- Holds and guards a cube action camera on a racing quadcopter that crashes often.
- Datum: hinge axis, camera level, x to the rear, z up.
- Camera: 38 mm wide and high, 36 mm deep, corner radius 9 mm, edges up to 1.5 mm, 75 g; centre at x -6.5, z 30.5. Fitted and removed without tools.
- Foam strips: 22 x 2.5 x 3 mm behind the camera, 16 x 2.5 x 1.5 mm above it, each squeezed by a third.
- Hinge fork: 16 mm wide, radius 7.3 mm, two 3.2 mm gaps at y ±3.1, M5 screw.
- Canopy spine behind the fork: 16 mm wide at the top, level with the axis at x 7, 2 mm below it at x 17; the fork's gaps run on into it to x 14.5. Tilt needed: level to 35 degrees up.
- Loads at the camera's centre: 7.5 N down, 100 N sideways in a knock.
- Yearly need: 100.

The camera must snap in by hand, yet the hinge has to clamp firmly. PA12 is stiff enough for the fingers and springy enough for a latch. It is sintered on its side, so the fingers lie in the layers.

The roof thins to 1.5 mm at the front. Its lip has a long lead-in and a square hook, 1.2 mm deep, that drops over the camera's face; a forward load pulls against the hook's square back. Once a thumb has lifted the lip, the 29 mm rear opening lets a finger push the camera out. Two rails in the lower corners centre it.

The knock sizes the fingers' roots. With only the rear edges leaning, they would be 15.7 mm wide and reach 100 N x 23 mm / 2 / (15.7 x 3² / 6 mm³) = 49 MPa, which misses the material's 48 by 2%. Hence the front edges lean forward by 20 degrees, as the rear ones lean back: that makes the roots 18.8 mm wide and brings them to 41 MPa, 15% under the 48. Both sums already count the 1 mm root fillets. The 0.8 mm sole spreads the load into the floor. Slotted corner bumpers can crush before the sleeve does.

The part in CadQuery (millimetres):

```python
"""Cage."""

import math
import cadquery as cq

LEAD_IN = 0.3
FINGER_T, FINGER_GAP, HINGE_BORE = 3, 3.2, 5.3
FINGER_PITCH = FINGER_T + FINGER_GAP
CAGE_Z, CAGE_FRONT, CAGE_BACK = 30.5, -27.5, 15
CUBE, CUBE_L, CUBE_R = 38, 36, 9
CAGE_IN, CAGE_OUT, CAGE_IN_R, FLAT_W = 38.6, 42.6, 9.1, 23
CORNER = CAGE_IN / 2 - CAGE_IN_R  # centre of a corner's arcs
CORNER_R, SLOT_R, BUMPER_R = 10.9, 12.1, 13.5
BUMPER_START, BUMPER_RAMP, BUMPER_EDGE_R = 6, 2.8, 1.5  # at the side wall: angle of the arc's end, length of the ramp
ROOF_BUMPER, FLOOR_BUMPER = (76, 3.2), (92, 0)  # the same at the other end
SLOT_ANGLES = ((10, 41), (49, 76))
BUMPER_GAP = (-15, 5.5)
VISOR, VISOR_R = [(CAGE_FRONT, 24), (CAGE_FRONT, 16), (-30, 10), (-34.3, 5.2)], [12, 12, 4]  # half of the front edge: x, y
SIDE_WINDOW = (-18.3, 10.5, 19.2, 3)  # front, back, width, corner radius
ROOF_WINDOW = (-9, 8.7, 20, 1.5)
FLANGE_T, FLANGE_ROOT_R, BACK_OPENING, BACK_OPENING_R = 1.5, 2, 29, 5.5
LIP_W, LIP_RAMP = 16, 3  # the lips lie flush with the camera, since nylon doesn't stretch over it
HOOK_H, HOOK_FLAT, HOOK_W = 1.2, 1, 8  # the roof's lip rises to a square hook over the camera's face; a thumb lifts the lip with 34 N to free it
ROOF_T, ROOF_THIN_W = 1.5, 19  # between the front bumpers the roof is the hook's spring
MOUTH_W, MOUTH_R = 39.6, 9.7
RAIL_FRONT, RAIL_W, RAIL_T = -19, 7, 0.8  # a rail in each lower corner; the two centre the camera like a vee
LUG_R, LUG_ROOT_R = 6.3, 1
LUG_FLARE = 20  # the fingers' front and rear edges lean apart toward the roots, which a sideways knock bends
SOLE_L, SOLE_W, SOLE_T, SOLE_TAPER = 22, 22, 0.8, 55  # the floor is thicker over the fingers
STOP_CHAMFER = 2  # the floor's rear edge, which stops on the canopy's spine
FOAM_W, FOAM_R, FOAM_SQUEEZE, FOAM_PLAY = 2.5, 0.5, 1 / 3, 0.2
CUSHION_T = 3
LINER_L, LINER_T, LINER_X = 16, 1.5, -12  # in the roof: holds it down on the rails with 10 N
LINER_SEAT = CUBE / 2 + LINER_T * (1 - FOAM_SQUEEZE)
FLANGE_X = CAGE_BACK - FLANGE_T
CUBE_FACE = FLANGE_X - CUSHION_T * (1 - FOAM_SQUEEZE) - CUBE_L


def both_sides(half):
    """The points of a half outline, followed by their mirror images across the first axis."""
    return [*half, *((a, -b) for a, b in half[::-1] if b)]


def across(x):
    """A workplane across the cage, centred on the camera's axis."""
    return cq.Workplane("YZ", origin=(x, 0, CAGE_Z))


def along(turn, x=0):
    """A workplane through the camera's axis, turned about it from the horizontal."""
    return cq.Workplane("XY", origin=(x, 0, CAGE_Z)).transformed(rotate=(turn, 0, 0))


def rounded(length, width, radius):
    """A rectangle with rounded corners."""
    return cq.Sketch().rect(length, width).vertices().fillet(radius)


def corner_point(radius, angle):
    """A point on one of a corner's arcs."""
    a = math.radians(angle)
    return CORNER + radius * math.cos(a), CORNER + radius * math.sin(a)


def bumpers(start, end, end_angle, end_ramp):
    """A left and a right corner bumper of the cage, each pierced by two crush slots."""
    first, middle, last = [corner_point(BUMPER_R, a) for a in (BUMPER_START, (BUMPER_START + end_angle) / 2, end_angle)]
    x, y = last[0] - end_ramp, first[1] - BUMPER_RAMP
    bumper = (
        across(start)
        .moveTo(*first)
        .threePointArc(middle, last)
        .lineTo(x, CAGE_OUT / 2)
        .lineTo(x, y)
        .lineTo(CAGE_OUT / 2, y)
        .close()
        .extrude(end - start)
        .edges("|X")
        .filter(lambda e: max(e.Center().y, e.Center().z - CAGE_Z) > CAGE_OUT / 2 + 1)
        .fillet(BUMPER_EDGE_R)
    )
    for a, b in SLOT_ANGLES:
        slot = (
            across(start)
            .moveTo(*corner_point(CORNER_R, a))
            .threePointArc(corner_point(CORNER_R, (a + b) / 2), corner_point(CORNER_R, b))
            .lineTo(*corner_point(SLOT_R, b))
            .threePointArc(corner_point(SLOT_R, (a + b) / 2), corner_point(SLOT_R, a))
            .close()
            .extrude(end - start)
        )
        bumper = bumper.cut(slot)
    return bumper.mirror("XZ", union=True)


tip, wall, floor = VISOR[-1][0], CAGE_IN / 2, CAGE_Z - CAGE_OUT / 2
sole = floor - SOLE_T

# Sleeve: four flat walls between thinner corners, the floor's rear edge chamfered
cage = (
    across(tip)
    .placeSketch(rounded(2 * (CORNER + CORNER_R), 2 * (CORNER + CORNER_R), CORNER_R))
    .extrude(CAGE_BACK - tip)
    .union(across(tip).rect(CAGE_OUT, FLAT_W).extrude(CAGE_BACK - tip))
    .union(across(tip).rect(FLAT_W, CAGE_OUT).extrude(CAGE_BACK - tip))
    .cut(
        cq.Workplane("XZ")
        .moveTo(CAGE_BACK, floor)
        .polygon(4, 2 * STOP_CHAMFER)
        .extrude(CAGE_OUT / 2, both=True)
    )
)

# Bumpers, front and rear
for start, end in ((tip, BUMPER_GAP[0]), (BUMPER_GAP[1], CAGE_BACK)):
    upper = bumpers(start, end, *ROOF_BUMPER)
    lower = bumpers(start, end, *FLOOR_BUMPER).rotate((0, 0, CAGE_Z), (1, 0, CAGE_Z), 180)
    cage = cage.union(upper).union(lower)

# Room for the camera, with a flange behind for its cushion
mouth = rounded(MOUTH_W, CAGE_IN, MOUTH_R)
seat = rounded(CAGE_IN, CAGE_IN, CAGE_IN_R)
room = (
    across(0)
    .placeSketch(
        mouth.moved(cq.Location((0, 0, tip))),
        mouth.moved(cq.Location((0, 0, BUMPER_GAP[0]))),
        seat.moved(cq.Location((0, 0, BUMPER_GAP[1]))),
        seat.moved(cq.Location((0, 0, FLANGE_X))),
    )
    .loft(ruled=True)
    .faces(">X")
    .edges()
    .fillet(FLANGE_ROOT_R)
)
opening = across(CAGE_BACK).placeSketch(rounded(BACK_OPENING, BACK_OPENING, BACK_OPENING_R)).extrude(-FLANGE_T)
cage = cage.cut(room).cut(opening)

# Rails, which touch the camera's lower corners
corner = math.hypot(CUBE / 2 - CUBE_R, CUBE / 2 - CUBE_R) + CUBE_R
for turn in (-45, -135):
    rail = (
        along(turn)
        .polyline([(RAIL_FRONT - LIP_RAMP, corner + RAIL_T), (RAIL_FRONT, corner), (CAGE_BACK, corner), (CAGE_BACK, corner + RAIL_T)])
        .close()
        .extrude(RAIL_W / 2, both=True)
    )
    cage = cage.union(rail)

# Lips on floor and roof, the roof's with a long lead-in to its hook
for turn in (90, -90):
    lip = (
        along(turn)
        .polyline([(tip, wall), (tip, CUBE / 2), (CAGE_FRONT, CUBE / 2), (CUBE_FACE, wall)])
        .close()
        .extrude(LIP_W / 2, both=True)
    )
    cage = cage.union(lip)
hook = (
    along(90)
    .polyline([(tip, wall), (tip, CUBE / 2), (CUBE_FACE - HOOK_FLAT, CUBE / 2 - HOOK_H), (CUBE_FACE, CUBE / 2 - HOOK_H), (CUBE_FACE, wall)])
    .close()
    .extrude(HOOK_W / 2, both=True)
)
cage = cage.union(hook)

# The roof, thinned to spring, and the liner's seat in it
thinning = (
    along(90)
    .polyline([(tip, wall + ROOF_T), (BUMPER_GAP[0] - LIP_RAMP, wall + ROOF_T), (BUMPER_GAP[0], CAGE_OUT / 2), (tip, CAGE_OUT / 2)])
    .close()
    .extrude(ROOF_THIN_W / 2, both=True)
)
liner_seat = (
    cq.Workplane("XY", origin=(LINER_X, 0, CAGE_Z + LINER_SEAT))
    .placeSketch(rounded(FOAM_W + 2 * FOAM_PLAY, LINER_L + 2 * FOAM_PLAY, FOAM_R + FOAM_PLAY))
    .extrude(-LINER_T)
)
cage = cage.cut(thinning).cut(liner_seat)

# Front edge: floor and roof run forward to guard the lens
front_edge = (
    cq.Workplane("XY")
    .polyline(both_sides([(tip - 1, VISOR[0][1]), *VISOR]))
    .close()
    .extrude(2 * CAGE_Z)
)
for (x, y), radius in zip(VISOR[1:], VISOR_R):
    front_edge = (
        front_edge.edges("|Z")
        .filter(lambda e: math.hypot(e.Center().x - x, abs(e.Center().y) - y) < 0.01)
        .fillet(radius)
    )
cage = cage.cut(front_edge)

# Windows in both sides and the roof
for turn, (front, back, width, radius) in ((90, SIDE_WINDOW), (-90, SIDE_WINDOW), (0, ROOF_WINDOW)):
    window = along(turn, (front + back) / 2).placeSketch(rounded(back - front, width, radius)).extrude(CAGE_OUT)
    cage = cage.cut(window)

# Sole, which spreads the fingers' load into the corners
cage = cage.union(
    cq.Workplane("XY", origin=(0, 0, sole))
    .placeSketch(rounded(SOLE_L, SOLE_W, LUG_ROOT_R))
    .extrude(2 * SOLE_T, taper=-SOLE_TAPER)
)

# Two hinge fingers, with a lead-in all round and their roots rounded into the sole on all four sides
flare = math.radians(LUG_FLARE)
lug_x, lug_y = LUG_R * math.cos(flare), -LUG_R * math.sin(flare)
root_x = lug_x + (floor - lug_y) * math.tan(flare)
fingers = (
    cq.Workplane("XZ", origin=(0, (FINGER_PITCH + FINGER_T) / 2, 0))
    .moveTo(-lug_x, lug_y)
    .threePointArc((0, -LUG_R), (lug_x, lug_y))
    .lineTo(root_x, floor)
    .lineTo(-root_x, floor)
    .close()
    .moveTo(0, 0)
    .circle(HINGE_BORE / 2)
    .extrude(FINGER_T)
    .faces("|Y")
    .edges()
    .filter(lambda e: e.BoundingBox().zmin < floor / 2)
    .chamfer(LEAD_IN)
    .mirror("XZ", union=True)
)
roots = cq.selectors.BoxSelector(
    (LUG_ROOT_R - SOLE_L / 2, -FINGER_PITCH, sole - LEAD_IN),
    (SOLE_L / 2 - LUG_ROOT_R, FINGER_PITCH, sole + LEAD_IN),
)
cage = cage.union(fingers).edges(roots).fillet(LUG_ROOT_R)

result = cage
```
